- 30,000 a year, one for each 250 mL laboratory flask. It closes the neck while the flask is turned over to mix, and comes out by hand.
- Datum: the flask's mouth plane. The ground glass socket is 14.5 mm across there and tapers to 12.2 mm at 23 mm below. Under that the neck opens to 15.5 mm.
- The flask's rim is 20.2 mm across and ends at the datum.
- Room: up to 50 mm above the datum, and down to 50 mm below it, clear of the liquid.
- Seated by a 10 N push; must then open with 15 N or less. Turned over, the liquid presses on it with about 0.3 N.
- Clinging liquid should drip back into the neck.
- Must not roll on a level bench. Mass 10 g or less.
- Meets acetone, bleach, strong acids (but not hydrofluoric or hot phosphoric), and steam at 121 °C and 2 bar absolute.

Borosilicate glass 3.3 bears everything listed and grinds to a close fit in the socket. Solid, this shape would weigh about 16 g, so it is blown hollow from tube in a split mould, with a mean wall of 1.4 mm, and sealed.

The cone copies the socket: 14.5 to 12.2 mm over 23 mm. With a friction of 0.4, a 10 N push leaves a grip of about 8 N. The 12.4 mm waist and 10.6 mm end lie inside the cone's line, so the grinding wheel runs out at both ends.

The head starts 7 mm above the rim, since 0.1 mm of error in diameter moves the seat by 1 mm. Its six flats, 17.8 mm across, take the twist and stop it rolling. A 3.4 mm tip gathers the drops.

Steam at 0.2 MPa bends the head's flat top, 14.2 mm across inside, by 0.75 × 0.2 × (7.1/1.4)², about 4 MPa. Blowing leaves the head thinner than the mean, so that needs testing.

The part in CadQuery (millimetres):

```python
"""Stopper."""

from math import radians, sqrt, tan
import cadquery as cq

JOINT_D = 14.5
JOINT_L = 23
TAPER = 1 / 10  # on the diameter
BLEND = 1  # in the hollow corners
HEAD_AF = 17.8
HEAD_Z = 7
HEAD_H = 10
CORNER_R = 2.5
CROWN_D = 15
CROWN_ANGLE = 30
UNDER_ANGLE = 10
EDGE_R = 0.8
WAIST_D = 12.4
RUN_OUT = 0.6  # height of the shoulder at each end of the cone
END_D = 10.6
TIP_D = 3.4
TIP_Z = -31
STOPPER_WALL = 1.4  # the mean, round a sealed room; blowing leaves more in the waist and less in the head


def joint_r(depth):
    """Radius of the ground joint, so far from its wide end."""
    return (JOINT_D - TAPER * depth) / 2


def near(section, *points):
    """The corners of a section that lie nearest to these (r, z)."""
    return [
        min(section.Vertices(), key=lambda v: (v.Center() - cq.Vector(r, 0, z)).Length)
        for r, z in points
    ]


def both_sides(points):
    """These (r, z), then their mirror images in reverse order."""
    return points + [(-r, z) for r, z in reversed(points)]


def right_half(section):
    """The half of a section that is to be revolved."""
    side = cq.Solid.makeBox(100, 2, 100, cq.Vector(0, -1, -50))
    return section.intersect(side).Faces()[0]


def cone_line(stock=0):
    """Cone NS 14/23 as (r, z); stock is what is left for grinding."""
    return [(joint_r(JOINT_L) + stock, -JOINT_L), (joint_r(0) + stock, 0)]


def round_end(r):
    """The point (r, z) of the round end at this radius."""
    rise = END_D / 2 - RUN_OUT
    ball_r = ((END_D / 2) ** 2 + rise**2) / (2 * rise)
    return (r, -JOINT_L - END_D / 2 + ball_r - sqrt(ball_r**2 - r**2))


def stopper_section(stock=0, tip=False):
    """Full section of round end, cone, waist and head, before the head has its flats."""
    end = (END_D / 2, -JOINT_L - RUN_OUT)
    pole = (0, -JOINT_L - END_D / 2)
    reach, top = HEAD_AF / sqrt(3), HEAD_Z + HEAD_H
    foot, under, crown = (WAIST_D / 2, RUN_OUT), (WAIST_D / 2, HEAD_Z), (CROWN_D / 2, top)
    rim = [
        (reach, HEAD_Z + (reach - under[0]) * tan(radians(UNDER_ANGLE))),
        (reach, top - (reach - crown[0]) * tan(radians(CROWN_ANGLE))),
    ]
    outline = both_sides([end, *cone_line(stock), foot, under, *rim, crown])
    hollows = [end, foot, under]

    profile = cq.Workplane("XZ").moveTo(*outline[-1])
    if tip:  # drip tip
        root = round_end(TIP_D / 2)
        hollows.append(root)
        middle = round_end(TIP_D)
        profile = (
            profile.threePointArc((-middle[0], middle[1]), (-root[0], root[1]))
            .lineTo(-TIP_D / 2, TIP_Z + TIP_D / 2)
            .threePointArc((0, TIP_Z), (TIP_D / 2, TIP_Z + TIP_D / 2))
            .lineTo(*root)
            .threePointArc(middle, end)
        )
    else:
        profile = profile.threePointArc(pole, end)
    wire = profile.polyline(outline[1:-1], includeCurrent=True).close().val()

    section = cq.Face.makeFromWires(wire)
    section = section.fillet2D(BLEND, near(section, *both_sides(hollows)))
    return section.fillet2D(EDGE_R, near(section, *both_sides([crown])))


def with_flats(section, inset):
    """A half section revolved, with six flats and rounded edges on its head."""
    hexagon = (
        cq.Workplane("XY")
        .workplane(offset=2 * TIP_Z)
        .polygon(6, 2 * (HEAD_AF - 2 * inset) / sqrt(3))
        .extrude(-3 * TIP_Z)
        .edges("|Z")
        .fillet(CORNER_R - inset)
    )
    turned = cq.Solid.revolve(section, 360, cq.Vector(0, 0, 0), cq.Vector(0, 0, 1))
    return (
        cq.Workplane(obj=turned)
        .intersect(hexagon)
        .edges()
        .filter(lambda e: e.Center().z > HEAD_Z and e.geomType() not in ("LINE", "CIRCLE"))
        .fillet(EDGE_R)
    )


def stopper_outside(stock=0):
    """The stopper as a solid; with stock it is the hollow of its mould."""
    return with_flats(right_half(stopper_section(stock, tip=True)), 0)


room = right_half(
    cq.Face.makeFromWires(stopper_section().outerWire().offset2D(-STOPPER_WALL, "arc")[0])
)
room = room.fillet2D(BLEND, near(room, *cone_line(-STOPPER_WALL)))

stopper = stopper_outside().cut(with_flats(room, STOPPER_WALL))

result = stopper
```
